Parts from three plastic tubes ride forward on this deck, which shakes 0.5 mm at 50 Hz. Sizes run from its front edge, centreline and top.

- Four guides, 10 mm wide, slide across it to set three lanes of up to 20 mm. Each has M3 screws at 46.5 and 60.5 mm. Their nuts, 5.5 mm across flats, are out of reach below.
- End stop: M3 screws at 8 mm, 45 mm either side.
- Carrier, below: M4 countersunk screws at 106 mm, central, and at 130 mm, 15 mm either side.
- Tube supports: links on both sides, 100 mm apart, on M3 studs 3 mm down, at 157.5 and 345 mm.
- Control knobs: below, 269 to 314 mm back, near the centreline. Fingers need room above them.

Loads: deck 14 N, rear studs 8 N, others 15 N upward. It is earthed, and wiped with alcohol. Make 500 a year.

Three 20 mm lanes and four 10 mm guides add up to 100 mm, which is also the distance between the links. The deck is milled from 6061 plate, 353 × 100 × 6 mm, and anodised with its earth contact left bare.

- At 6 mm thick, the M3 threads in its edges keep 1.5 mm of metal above and below.
- Two cross slots, 3.5 mm wide, let the guide screws travel 90 mm. Under each slot a track 5.6 mm wide and 2.6 mm deep stops the nuts from turning, and 3.4 mm of deck remains to clamp on.
- A 96 × 76 mm window opens the space above the knobs. It also takes about 0.12 kg off the shaking tail and leaves 12 mm rails.
- Two ears, 20 × 10 mm, carry the rear studs.
- The carrier's screws sit in 8.6 mm countersinks, so their heads stay below the surface.
- The window's 10 mm corners suit a large cutter.

The model, in build123d:

```python
"""Deck."""

from build123d import *

CLEAR = {3: 3.4, 4: 4.5, 6: 6.6}  # clearance holes by thread
TAP_DRILL = {2: 1.6, 2.5: 2.05, 3: 2.5, 4: 3.3, 5: 4.2, 6: 5}
RUN_OUT = 2  # drilled hole beyond a blind thread
EDGE = 0.3  # chamfer on edges that parts and hands meet
DECK_L, DECK_W, DECK_T = 353, 100, 6
WINDOW_X, WINDOW_L, WINDOW_W, WINDOW_R = -276, 96, 76, 10
EAR_L, EAR_W = 20, 10
DECK_SCREWS = [(-130, -15), (-130, 15), (-106, 0)]
DECK_SINK = 8.6
CROSS_SLOTS, CROSS_SPAN, SLOT_W = (-60.5, -46.5), 90, 3.5
STOP_SCREW_X = -8
STOP_SCREWS = [(STOP_SCREW_X, side * CROSS_SPAN / 2) for side in (-1, 1)]
TRACK_L, TRACK_W, TRACK_DEPTH = 92, 5.6, 2.6  # keeps the M3 nuts under the slots from turning
REAR_X, MIDDLE_X = -345, -157.5
STUD_TAP = 9


def tapped(d, depth):
    """A blind thread from z = 0 downward, with its tap drill's hole."""
    core, end = TAP_DRILL[d] / 2, depth + RUN_OUT
    with BuildPart(mode=Mode.PRIVATE) as hole:
        with BuildSketch(Plane.XZ):
            Polygon((0, 0), (0, -end - 0.6 * core), (core, -end), (core, -depth), (d / 2, -depth), (d / 2, 0), align=None)
        revolve(axis=Axis.Z)
    return hole.part


with BuildPart() as deck:
    with BuildSketch():
        Rectangle(DECK_L, DECK_W, align=(Align.MAX, Align.CENTER))
        with Locations((WINDOW_X, 0)):
            RectangleRounded(WINDOW_L, WINDOW_W, WINDOW_R, mode=Mode.SUBTRACT)
        with Locations((-DECK_L, 0)):
            RectangleRounded(2 * EAR_L, DECK_W - 2 * EAR_W, WINDOW_R, mode=Mode.SUBTRACT)
    extrude(amount=-DECK_T)
    chamfer(deck.edges().group_by(Axis.Z)[-1], EDGE)
    with BuildSketch():
        with Locations(*[(x, 0) for x in CROSS_SLOTS]):
            SlotCenterToCenter(CROSS_SPAN, SLOT_W, rotation=90)
    extrude(amount=-DECK_T, mode=Mode.SUBTRACT)
    with BuildSketch(Plane.XY.offset(-DECK_T)):
        with Locations(*[(x, 0) for x in CROSS_SLOTS]):
            SlotCenterToCenter(TRACK_L, TRACK_W, rotation=90)
    extrude(amount=TRACK_DEPTH, mode=Mode.SUBTRACT)
    with Locations(*DECK_SCREWS):
        CounterSinkHole(CLEAR[4] / 2, DECK_SINK / 2, counter_sink_angle=90)
    with Locations(*STOP_SCREWS):
        Hole(3 / 2)
    for side in (-1, 1):
        with Locations(Plane((REAR_X, side * DECK_W / 2, -DECK_T / 2), z_dir=(0, side, 0))):
            Hole(3 / 2, EAR_W + 1)
        with Locations(Plane((MIDDLE_X, side * DECK_W / 2, -DECK_T / 2), z_dir=(0, side, 0))):
            add(tapped(3, STUD_TAP), mode=Mode.SUBTRACT)

result = deck.part
```
